We need 276,000 of these a year: one link of a small robot's track, hinged to copies of itself at 8.3 mm pitch under pull. Datum: x from the track's outer edge inward, y from one pin, z from the pins' plane, tread upward.

The steel pin is 1.2 mm thick and 42 mm long. Its head is 1.8 × 0.4 mm, with a 4 mm knurled band, 1.3 to 1.4 mm across, under it. It must stay put yet let the hinge turn.

The drive wheel's outer ring pushes at x 0.8 to 3.4, and its gaps seat a 1.7 mm radius round each pin. An inner tooth comes up at x 31.8, y 3.7. It is 2.6 mm thick, 2.7 mm along the track at z -1.7, and reaches z 1.4.

The idler rolls on z -1.7 with two discs that leave a gap from x 9 to 26, and must keep the track centred. Links bend 18 degrees round the wheels. Stay within x 48. Pull is 7.5 N, wheel load 19 N, floors dusty or damp.

Acetal slides on steel without oil and does not mind damp. At 276,000 a year a mould is the obvious process. It parts on the pins' plane, and slides from both sides core the bores.

One bore is 1.22 mm and grips the pin's knurled band; the other is 1.4 mm and turns. The free bore lies at 8.2 mm, so its play brings the pitch to 8.3 mm under pull. Four knuckles reach into the next link with 0.15 mm at each side and 0.25 mm round them. The pin's head sinks into a 0.6 mm seat.

The end lug has the 1.7 mm radius that the outer ring needs. The tooth window is 4 × 3.6 mm, wider at its underside to lead the tooth in, with an arch over it. Two horns, 4.5 mm high, leave 0.6 mm on each side between the idler's discs, and their sloping outer faces lead them in. A cross bar 3.3 mm high makes the tread.

The part in CadQuery (millimetres):

```python
"""Track link. x across the track, from its outer edge inward; the tight pin on y = 0, the free one at y = PITCH; the tread toward +z."""

import math

import cadquery as cq

PITCH = 8.3
TRACK_W = 45
BARREL_R, GROUSER_H, GROUSER_STEP = 1.7, 3.3, 0.4
GROUSER_W, GROUSER_DRAFT = 2.6, 4             # in the plane of the pins
BAR_L, LUG_L, BAR_END_L = 42.5, 4.7, 3.5      # the bar's outer end is the lug that the outer teeth push on
KNUCKLES = [(7.3, 3.8), (16.9, 5.4), (26.5, 3.8), (37.5, 4.4)]   # middle, width
HINGE_GAP, SIDE_GAP = 0.25, 0.15              # round a knuckle, and at each side of it
HINGE_R = BARREL_R + HINGE_GAP
PLATE_TOP, TAB_TOP, TAB_T = 0.4, 0.8, 1.5     # the tab stands beyond the bar's inner end
WINDOW_X, WINDOW_Y, WINDOW_W, WINDOW_L = 31.8, 3.7, 4, 3.6       # takes one inner sprocket tooth
WINDOW_LEAD = (0.8, 0.1)                      # wider and longer by so much a side at its underside
GUARD_W, GUARD_T, GUARD_Z, GUARD_SLOPE = 1.1, 0.8, 1.9, 80       # arch over the window
RIB_W, RIB_H, RIB_END_H, RIB_FLARE = 0.8, 1.5, 0.9, 1.4          # the ribs as thin as acetal fills
HORN_XS, HORN_H, HORN_L, HORN_T, HORN_LEAN = (10.9, 24.1), 4.5, 3.6, 2.6, 0.7
PIP_X, PIP_D = 22, 1.4                        # round pip in the middle of the bar
GATE_X, GATE_NOTCH_W, GATE_NOTCH = 21.2, 2.4, 0.5                # the plate's edge clears the stub of the next link's gate
PIN_D = 1.2
PIN_SEAT_DEPTH = 0.6
PIN_TIGHT, PIN_FREE, PIN_SEAT_D = 1.22, 1.4, 1.9
FREE_Y = PITCH - (PIN_FREE - PIN_D) / 2       # the free bore lies short of the pitch by its play


def rounded_rect(width, length, radius):
    return cq.Sketch().rect(width, length).vertices().fillet(radius)


def trapezoid(width, height, angle):
    """Corners of a trapezoid that stands on the middle of its base."""
    top = width / 2 - height / math.tan(math.radians(angle))
    return [(-width / 2, 0), (width / 2, 0), (top, height), (-top, height)]


edge_y = PITCH - HINGE_R
plate_t = PLATE_TOP + BARREL_R

# plate, with an arm to each knuckle
link = (
    cq.Workplane("XY", origin=(LUG_L, 0, PLATE_TOP))
    .rect(BAR_L - LUG_L, edge_y, centered=False)
    .extrude(-plate_t)
)
for x, width in KNUCKLES:
    link = link.union(
        cq.Workplane("XY", origin=(x, PITCH / 2, PLATE_TOP)).rect(width, PITCH).extrude(-plate_t)
    )
link = link.cut(
    cq.Workplane("XY", origin=(GATE_X, edge_y, PLATE_TOP))
    .placeSketch(rounded_rect(GATE_NOTCH_W, 2 * GATE_NOTCH, 0.3))
    .extrude(-plate_t)
)

# tab at the inner edge
link = link.union(
    cq.Workplane("XY", origin=(BAR_L, HINGE_R, TAB_TOP))
    .rect(TRACK_W - BAR_L, PITCH - 2 * HINGE_R, centered=False)
    .extrude(-TAB_T)
)

# grouser bar, crowned about the pin
bar = (
    cq.Workplane("YZ")
    .polyline(trapezoid(GROUSER_W, GROUSER_H, 90 - GROUSER_DRAFT))
    .close()
    .extrude(BAR_L)
    .intersect(cq.Workplane("YZ").circle(GROUSER_H).extrude(BAR_L))
)
# its ends curve down to the barrel, and it is lower between the knuckles
for end, run in ((0, LUG_L), (BAR_L, -BAR_END_L)):
    bar = bar.cut(
        cq.Workplane("XZ")
        .moveTo(end, BARREL_R - 0.8)
        .threePointArc((end + run / 2, GROUSER_H - 0.55), (end + run, GROUSER_H + 0.05))
        .lineTo(end, GROUSER_H + 1)
        .close()
        .extrude(HINGE_R, both=True)
    )
for (a, wide_a), (b, wide_b) in zip(KNUCKLES, KNUCKLES[1:]):
    bar = bar.cut(
        cq.Workplane("XZ", origin=(a + wide_a / 2, 0, GROUSER_H - GROUSER_STEP))
        .rect(b - a - (wide_a + wide_b) / 2, 1, centered=False)
        .extrude(HINGE_R, both=True)
    )
link = link.union(bar)

# barrel of the tight hinge
link = link.union(cq.Workplane("YZ").circle(BARREL_R).extrude(BAR_L))
link = link.union(
    cq.Workplane("XY", origin=(PIP_X, 0, GROUSER_H - GROUSER_STEP))
    .circle(PIP_D / 2)
    .extrude(GROUSER_STEP - 0.1)
)
for x, width in KNUCKLES:
    link = link.union(
        cq.Workplane("YZ", origin=(x - width / 2, PITCH, 0)).circle(BARREL_R).extrude(width)
    )

# low ribs that flare from the sides of each knuckle toward the bar
rib_profile = (
    cq.Workplane("YZ")
    .polyline([(0, 0), (PITCH, 0), (PITCH, RIB_END_H), (edge_y, RIB_END_H), (BARREL_R, RIB_H), (0, RIB_H)])
    .close()
    .extrude(TRACK_W)
)
for x, width in KNUCKLES:
    for side in (-1, 1):
        top = x + side * (width - RIB_W) / 2
        root = max(top + side * RIB_FLARE, LUG_L + RIB_W / 2)
        rib = (
            cq.Workplane("XY")
            .polyline([
                (root - RIB_W / 2, 1),
                (root + RIB_W / 2, 1),
                (top + RIB_W / 2, edge_y),
                (top + RIB_W / 2, PITCH - 1),
                (top - RIB_W / 2, PITCH - 1),
                (top - RIB_W / 2, edge_y),
            ])
            .close()
            .extrude(RIB_H)
        )
        link = link.union(rib.intersect(rib_profile))

# room for the next link's knuckles
for x, width in KNUCKLES:
    link = link.cut(
        cq.Workplane("XY", origin=(x, 0, 0)).box(width + 2 * SIDE_GAP, 2 * HINGE_R, 2 * HINGE_R)
    )

# tooth window
link = link.cut(
    cq.Workplane("XY", origin=(WINDOW_X, WINDOW_Y, PLATE_TOP))
    .placeSketch(
        rounded_rect(WINDOW_W, WINDOW_L, 0.4),
        rounded_rect(WINDOW_W + 2 * WINDOW_LEAD[0], WINDOW_L + 2 * WINDOW_LEAD[1], 0.4).moved(
            cq.Location(cq.Vector(0, 0, -plate_t))
        ),
    )
    .loft()
)

# its guard
guard_plane = cq.Workplane("XZ", origin=(WINDOW_X, WINDOW_Y, PLATE_TOP))
guard = (
    guard_plane
    .polyline(trapezoid(WINDOW_W + 2 * GUARD_W, GUARD_Z + GUARD_T - PLATE_TOP, GUARD_SLOPE))
    .close()
    .extrude(GUARD_W / 2, both=True)
)
opening = (
    cq.Workplane("XZ", origin=(WINDOW_X, WINDOW_Y, PLATE_TOP))
    .polyline(trapezoid(WINDOW_W, GUARD_Z - PLATE_TOP, GUARD_SLOPE))
    .close()
    .extrude(GUARD_W, both=True)
)
link = link.union(guard.cut(opening))

# guide horns; their sloping outer faces lead them between the idler's discs
for x, lean in zip(HORN_XS, (HORN_LEAN, -HORN_LEAN)):
    link = link.union(
        cq.Workplane("XY", origin=(x, PITCH / 2, -BARREL_R))
        .placeSketch(
            rounded_rect(HORN_T, HORN_L, 0.5),
            rounded_rect(1, 1.8, 0.4).moved(cq.Location(cq.Vector(lean, 0, -HORN_H))),
        )
        .loft()
    )

link = link.cut(cq.Workplane("YZ").circle(PIN_TIGHT / 2).extrude(TRACK_W))
link = link.cut(cq.Workplane("YZ").circle(PIN_SEAT_D / 2).extrude(PIN_SEAT_DEPTH))
link = link.cut(cq.Workplane("YZ", origin=(0, FREE_Y, 0)).circle(PIN_FREE / 2).extrude(TRACK_W))

result = link
```
